- Small finger lever that turns a clamping screw on a bench vise.
- The screw's head is 16.5 mm across. An 8 mm hole runs through it crosswise, 11 mm above the casting below.
- The bar slides through the hole so that either end can be the long one, and it must not fall out.
- A wall stands 17 mm from the screw's axis on one side, so the bar swings half a turn and is then slid across. Its short end has to pass that wall.
- Torque on the screw: 4 N m from a thumb. Users also tap the bar, up to 7.5 N m.
- It is fitted to the screw before the screw goes into the vise.
- 16,000 a year, at two per vise. Oil and filings about.

A 7 mm rod slides easily in the 8 mm hole. At 56 mm long it slides 13 mm either way. The long end then gives a grip 38 mm from the axis, so 4 N m takes about 105 N of thumb. The short end reaches less than 15 mm and passes the wall.

Bending at the head's side is 105 N × 30 mm / 34 mm³, about 93 MPa, and about 175 MPa when the bar is tapped to 7.5 N m.

Both ends are pinched flat over 7 mm, to 4.5 mm thick and 9.5 mm wide. That is wider than the hole, so the bar stays captive without an extra piece, and the flats suit a thumb. The pinching has to follow fitting, so the steel must be soft: C10C, cut from rod and zinc plated first.

CAD program (OpenSCAD, mm):

```openscad
// Lock bar.

$fn = 96;

EDGE = 2;
BAR_D = 7;
BAR_L = 56;
PINCH_L = 7;
PINCH_RAMP = 1.5;
PINCH_W = 9.5;
PINCH_T = 4.5;
FILLET = 1;

r = BAR_D / 2;
end = BAR_L / 2;
start = BAR_L / 2 - PINCH_L;

eps = 0.01;

// Upper half of the turned profile, x is the radius and y the height
module half_profile() {
    polygon(concat(
        [
            [0, 0],
            [r, 0],
            [r, start],
            [PINCH_W / 2, start + PINCH_RAMP]
        ],
        [for (i = [0 : 24])
            let (a = i * 90 / 24)
            [PINCH_W / 2 - EDGE + EDGE * cos(a), end - EDGE + EDGE * sin(a)]],
        [[0, end]]
    ));
}

module bar() {
    rotate_extrude()
        for (m = [0, 1])
            mirror([0, m]) half_profile();
}

// Cutter for one flat of the pinched end, with a rounded foot of the ramp
module flat() {
    ramp_angle = atan((r + 0.5 - PINCH_T / 2) / (2 * PINCH_RAMP));

    rotate([90, 0, 90])
        linear_extrude(height = 2 * PINCH_W, center = true)
            hull() {
                translate([
                    PINCH_T / 2 + FILLET,
                    start + 2 * PINCH_RAMP + FILLET * tan(ramp_angle / 2)
                ])
                    circle(r = FILLET);
                polygon([
                    [PINCH_W, start],
                    [r + 0.5, start],
                    [PINCH_T / 2, end + eps],
                    [PINCH_W, end + eps]
                ]);
            }
}

difference() {
    bar();
    for (my = [0, 1], mz = [0, 1])
        mirror([0, my, 0]) mirror([0, 0, mz]) flat();
}
```
